This is the foot of a power feeder's stand. It bolts to a woodworking machine's table and grips the upright column, which the user can turn and lock. 300 a year.

Heights are from the table, positions from the column's axis.
- Table: four M12 x 40 cap screws at ±45 and ±54 mm, entering the table by 17 mm.
- Column: tube of 57.97 mm, its lower end at 20 mm. Its keyway starts 140 mm above that end and stays clear.
- A bracket on the column comes down to rest on this part at 143 mm.
- Clamp screw: M12, 52 mm long under its handle, threaded over the last 28 mm. It turns on a thrust bearing 26 mm across and 5.75 mm thick. It draws 13 kN with 100 N on its bar and 19.5 kN with 150 N.
- Loads: 576 N m of torque about the column, 826 N m of bending.
- Dust and chips.

The bore must hold the column upright and also close on it, so its height is divided. The lower 61 mm stays whole and takes the bending. Above it, an upright slit and a cross slit open the socket, and a 2 mm cut runs on round the far side. That frees the threaded jaw as a band; joined to the socket below, it would spend the screw's pull on bending iron.

A full band would hold 2π x 13 kN x 0.17 x 29 mm = 400 N m. I count on 360, and on 540 with 150 N on a bar that slides out to 129 mm from the screw's axis. That would be 6 % short of the 576 N m asked, so I ask the designer of the clamp screw's bar for a longer one here: 162 mm, which slides out to 145 mm. With 150 N on it the screw draws 21.9 kN, and the band holds 540 x 145 / 129 = 607 N m. That is 5 % more than asked, and still the weak spot of this part.

Cast iron, sand cast round a core, suits 300 a year and gives 18.5 mm of wall at the socket's flats. The mould parts through the slit. The tube stands on a step where the bore meets the 53 mm cored hole. Spot faces 23 mm above the table set the screws' reach.

The part in FreeCAD (millimetres):

```python
"""Base."""

import math
import FreeCAD as App
import Part
from FreeCAD import Vector

UP, DOWN = Vector(0, 0, 1), Vector(0, 0, -1)
LEFT = Vector(-1, 0, 0)
PITCH = {4: 0.7, 5: 0.8, 6: 1, 8: 1.25, 10: 1.5, 12: 1.75, 14: 2, 16: 2}  # ISO 261 coarse
DRAFT = 1.2  # degrees, on sand castings
STOCK = 2.5  # on cast faces that are machined
LEAD_IN = 0.5
DRILL_POINT = 140


def polar(r, angle):
    return r * math.cos(math.radians(angle)), r * math.sin(math.radians(angle))


def tan(angle):
    return math.tan(math.radians(angle))


class Bore:
    """A hole from its mouth along way. kind: drill, flat (counterbore), tap or bore."""

    def __init__(self, at, way, d, depth, kind="drill"):
        self.at, self.way, self.d, self.depth, self.kind = at, way, d, depth, kind

    @property
    def pilot(self):
        """Diameter and depth of the drill that opens it."""
        if self.kind == "tap":
            pitch = PITCH[self.d]
            return round(self.d - pitch + 0.01, 1), self.depth + 2 * pitch
        return self.d, self.depth


TUBE = 58
TUBE_CORED = TUBE - 2 * STOCK
SAW, SLIT = 125, 3  # slitting saw; the slits end in its arc
FOOT_SIZE, FOOT_THICK, FOOT_CORNER, FOOT_BULGE = (128, 144), 26, 19, 2
FOOT_BOLTS = [(x, y) for x in (-45, 45) for y in (-54, 54)]  # 90 x 108, M12
FOOT_SEAT = 23
SOCKET_FLATS, SOCKET_SHOULDER, SOCKET_TOP, SOCKET_MOUTH = 95, 122, 143, 80
COLUMN_FOOT = 20
BASE_LUG_Y, BASE_LUG_Z, BASE_LUG_R, BASE_LUG_X = -46, 111, 19, 31
BASE_SLIT_AT, CROSS_SLIT_Z, CROSS_SLIT, BAND_SLIT = (-56, 144), 81, 7, 2
BASE_SLIT_PLANE = App.Placement(Vector(0, 0, 0), App.Rotation(Vector(1, 1, 1), 120))  # x along y, y along z
CROSS_SLIT_PLANE = App.Placement(Vector(0, 0, CROSS_SLIT_Z + CROSS_SLIT / 2), App.Rotation())
CROSS_SLIT_PATH = [(0, -140), (0, -80)]
BAND_SLIT_PATH = [*CROSS_SLIT_PATH, (-40, -80), (-80, -20), (-80, 30)]  # a fine cut runs on round the far side, and frees that jaw as a band
BASE_BORE = Bore(Vector(0, 0, SOCKET_TOP), DOWN, TUBE, SOCKET_TOP - COLUMN_FOOT, "bore")
BASE_HOLES = [Bore(Vector(x, y, FOOT_THICK + 1), DOWN, 22, FOOT_THICK + 1 - FOOT_SEAT, "flat") for x, y in FOOT_BOLTS]
BASE_HOLES += [Bore(Vector(x, y, FOOT_SEAT), DOWN, 13, FOOT_SEAT + 1) for x, y in FOOT_BOLTS]
BASE_BEARING = (12.1, 26, 5.75)
BEARING_ROOM = 0.5


def clamp_holes(at, way, near, far, d=12):
    """Clearance through the near lug, thread in the far one."""
    beyond = at + way * (near + SLIT / 2)
    return [Bore(at, way, d + 1, near), Bore(beyond, way, d, far + 2 * PITCH[d], "tap")]


BASE_CLAMP = Vector(BASE_LUG_X - 6, BASE_LUG_Y, BASE_LUG_Z)
BASE_HOLES += [Bore(BASE_CLAMP + Vector(22, 0, 0), LEFT, BASE_BEARING[1] + BEARING_ROOM, 22, "flat"),
               *clamp_holes(BASE_CLAMP, LEFT, BASE_CLAMP.x - 0.5, BASE_LUG_X)]


def rounded(corners, radii):
    """A polygon with a radius at each corner."""
    arcs = []
    for k, (corner, r) in enumerate(zip(corners, radii)):
        back = (corners[k - 1] - corner).normalize()
        on = (corners[(k + 1) % len(corners)] - corner).normalize()
        half = back.getAngle(on) / 2
        inward = (back + on).normalize()
        reach = r / math.tan(half)
        arcs.append((corner + back * reach, corner + inward * (r / math.sin(half) - r), corner + on * reach))
    edges = []
    for k, (start, middle, end) in enumerate(arcs):
        edges.append(Part.LineSegment(arcs[k - 1][2], start).toShape())
        if radii[k]:
            edges.append(Part.Arc(start, middle, end).toShape())
    return Part.Wire(edges)


def hexagon(flats, turn, z):
    corners = [polar(flats / math.sqrt(3), turn + 60 * k) for k in range(6)]
    return rounded([Vector(x, y, z) for x, y in corners], [12] * 6)


def spun(outline, at=Vector(0, 0, 0), way=UP):
    """A round lump from its outline (diameter, distance along way)."""
    corners = dict.fromkeys([(0, outline[0][1]), *outline, (0, outline[-1][1])])
    points = [Vector(d / 2, 0, z) for d, z in corners]
    lump = Part.Face(Part.makePolygon(points + points[:1])).revolve(Vector(0, 0, 0), UP, 360)
    lump.Placement = App.Placement(at, App.Rotation(UP, way) * App.Rotation(UP, 37))
    return lump


def drill(piece, holes):
    """Takes the holes out of the piece."""
    tools = []
    for hole in holes:
        (pilot, deep), d = hole.pilot, hole.d
        outline = [(d, 0), (d, hole.depth)]
        if hole.kind == "bore":
            outline = [(d + 2 * LEAD_IN, 0), (d, LEAD_IN), (d, hole.depth)]
        if hole.kind == "tap":
            outline += [(pilot, hole.depth), (pilot, deep)]
        if hole.kind not in ("flat", "bore"):
            outline += [(0, deep + pilot / 2 / tan(DRILL_POINT / 2))]
        tools.append(spun(outline, hole.at, hole.way))
    return piece.cut(tools).removeSplitter()


def trim(piece, at, way, size=900):
    """Faces the piece: takes off all that lies beyond the plane."""
    return piece.cut(Part.makeCylinder(size / 2, 60, at, way))


def slit(piece, plane, start, end, width=SLIT):
    """The slitting saw's cut, as its centre runs from start to end in the plane."""
    a, b = Vector(*start, -width / 2), Vector(*end, -width / 2)
    along = (b - a).normalize() * (SAW / 2)
    side = Vector(-along.y, along.x, 0)
    slot = Part.Wire([
        Part.LineSegment(a - side, b - side).toShape(),
        Part.Arc(b - side, b + along, b + side).toShape(),
        Part.LineSegment(b + side, a + side).toShape(),
        Part.Arc(a + side, a - along, a - side).toShape(),
    ])
    tool = Part.Face(slot).extrude(Vector(0, 0, width))
    tool.Placement = plane
    return piece.cut(tool).removeSplitter()


def nose_outline(x):
    """The clamp lug's outline at x, drawn in by the draft."""
    inset = x * tan(DRAFT)
    y1, y2 = BASE_LUG_Y - BASE_LUG_R + inset, -5 - inset
    z1, z2 = BASE_LUG_Z - BASE_LUG_R + inset, BASE_LUG_Z + BASE_LUG_R - inset
    corners = [Vector(x, y1, z1), Vector(x, y2, z1), Vector(x, y2, z2), Vector(x, y1, z2)]
    return rounded(corners, [r - inset for r in (BASE_LUG_R - 0.5, 5, 5, BASE_LUG_R - 0.5)])


def base_casting():
    """Parted on x = 0, through the slit."""
    wide, deep = [v / 2 for v in FOOT_SIZE]
    fall = wide * tan(DRAFT)

    plan = [(-wide, -deep), (0, -deep - FOOT_BULGE), (wide, -deep), (wide, deep), (0, deep + FOOT_BULGE), (-wide, deep)]
    outline = rounded([Vector(x, y, -10) for x, y in plan], [FOOT_CORNER, 0, FOOT_CORNER, FOOT_CORNER, 0, FOOT_CORNER])
    foot = Part.Face(outline).extrude(Vector(0, 0, 50))
    roof = [(-wide - 1, -STOCK), (0, -STOCK - fall), (wide + 1, -STOCK), (wide + 1, FOOT_THICK - fall), (0, FOOT_THICK), (-wide - 1, FOOT_THICK - fall)]
    points = [Vector(x, -100, z) for x, z in roof]
    foot = foot.common(Part.Face(Part.makePolygon(points + points[:1])).extrude(Vector(0, 200, 0)))

    socket = Part.Face(hexagon(SOCKET_FLATS, 30, 10)).extrude(Vector(0, 0, SOCKET_TOP))
    socket = socket.common(spun([(120, 0), (120, SOCKET_SHOULDER - 8), (SOCKET_MOUTH, SOCKET_TOP), (SOCKET_MOUTH - 4, SOCKET_TOP + STOCK), (0, SOCKET_TOP + STOCK + 1)]))
    casting = foot.fuse(socket).removeSplitter()

    # fillet where the socket meets the roof of the foot
    meeting = []
    for e in casting.Edges:
        c = e.CenterOfMass
        if FOOT_THICK - 2 < c.z < FOOT_THICK + 0.1 and math.hypot(c.x, c.y) < 56:
            meeting.append(e)
    casting = casting.makeFillet(4, meeting)

    # clamp lugs, with rounded far edges
    nose = Part.makeLoft([nose_outline(0), nose_outline(BASE_LUG_X)], True, True)
    nose = nose.makeFillet(3, [e for e in nose.Edges if e.CenterOfMass.x > BASE_LUG_X - 0.01])
    nose = nose.fuse(nose.mirror(Vector(0, 0, 0), Vector(1, 0, 0)))
    return casting.fuse(nose).removeSplitter()


base = base_casting()
base = base.cut(Part.makeCylinder(TUBE_CORED / 2, 400, Vector(0, 0, -200)))
base = trim(base, Vector(0, 0, 0), DOWN)
base = trim(base, Vector(0, 0, SOCKET_TOP), UP)
base = drill(base, [BASE_BORE, *BASE_HOLES])
base = slit(base, BASE_SLIT_PLANE, (BASE_SLIT_AT[0] - 60, BASE_SLIT_AT[1] + 60), BASE_SLIT_AT)
base = slit(base, CROSS_SLIT_PLANE, *CROSS_SLIT_PATH, CROSS_SLIT)
for start, end in zip(BAND_SLIT_PATH[1:], BAND_SLIT_PATH[2:]):
    base = slit(base, CROSS_SLIT_PLANE, start, end, BAND_SLIT)

result = base
Part.show(result)
```
